A gripper swivels under a fixed steel housing, with hoses running through the middle. Something on the housing must stop it before the hoses are wound up.

Measured from the vertical swivel axis and from a shoulder on the housing:

- Above the shoulder the housing is 84 mm across, below it 94 mm.
- A post turns with the gripper. Its sleeve is 18 mm across, centred 97 mm from the axis, and reaches from 21 mm below the shoulder to 17 mm above it.
- The gripper must keep at least 310° of swing, and be stopped both ways.
- The worst steady push is 750 N, when the operator leans on the handles.
- The shop is dusty and oily, and 60 are needed each year.

One narrow finger in the post's path stops both directions and costs the least swing. I cut it from 8 mm S355 plate by laser and weld it to the housing, where it rests on the shoulder and so needs no height setting.

The tip reaches 94 mm from the axis. The sleeve's inner side runs at 88 mm, so they overlap by 6 mm. With a tip radius of only 2 mm, contact comes 6° before the centres line up on each side, which leaves 348° of swing.

The finger widens towards the housing, as its bending does. At the neck it is 23 mm wide: 750 N at 50 mm over 730 mm³ is 51 MPa. The root is cut to an arc of 84.2 mm diameter, which fits the neck closely for the weld.

CAD program (OpenSCAD, mm):

```openscad
// Stop finger.

$fn = 96;

SWIVEL_NECK = 84;
FINGER_T = 8;
FINGER_R = 92;
FINGER_TIP = 2;

eps = 0.01;

module stop_finger() {
    difference() {
        linear_extrude(FINGER_T)
            hull() {
                polygon([[30, -14], [FINGER_R, 0], [30, 14]]);
                translate([FINGER_R, 0]) circle(FINGER_TIP);
            }
        translate([0, 0, -eps])
            cylinder(d = SWIVEL_NECK + 0.2, h = FINGER_T + 2 * eps, $fn = 360);
    }
}

stop_finger();
```
